A chain conveyor stands on a machine's base tube on two upright plate toes, and each toe needs something fixed to the base that an M10 bolt can pull it against sideways. The toe is 10 mm thick and 30 mm wide, with a slot 11 mm high and 15 mm long whose centre is 15 mm above the tube's flat top; the bolt enters from the outside, and on the inside the pins of a moving chain pass 19.5 mm from the toe's inner face. The toe itself carries the weight, the joint must hold 0.7 kN along the conveyor, and 240 are needed a year.

The toe already stands on the base, so this part only has to hold a thread in the right place. A square block of S235 plate, welded to the tube on the three sides that the toe leaves free, does that.

It is 15 mm thick. That gives an M10 thread one and a half diameters and still leaves 4.5 mm to the passing chain. At 30 × 30 mm it matches the toe's width and puts the thread at its centre, 15 mm above the base, with 10 mm of metal round it.

The blank is laser-cut and tumbled. The hole is drilled and tapped before welding: the tube runs on below it both ways, only 15 mm under its axis, and leaves no room for a drill chuck. If the heat has drawn the thread, a tap turned with a small spanner clears it. The toe's slot takes up what error remains along the conveyor.

The model, in FreeCAD:

```python
"""Toe lug, about its middle. The thread runs along z, which lies level and across the conveyor; a face at y = 15 or -15 stands on the tube."""

import FreeCAD as App
import Part
from FreeCAD import Vector

THICK_PLATE = 15
HEAD_TOE = 30
HEAD_TOE_BOLT = 10

blank = Part.makeBox(HEAD_TOE, HEAD_TOE, THICK_PLATE, Vector(-HEAD_TOE / 2, -HEAD_TOE / 2, -THICK_PLATE / 2))
hole = Part.makeCylinder(HEAD_TOE_BOLT / 2, THICK_PLATE + 2, Vector(0, 0, -THICK_PLATE / 2 - 1))

result = blank.cut(hole)
Part.show(result)
```
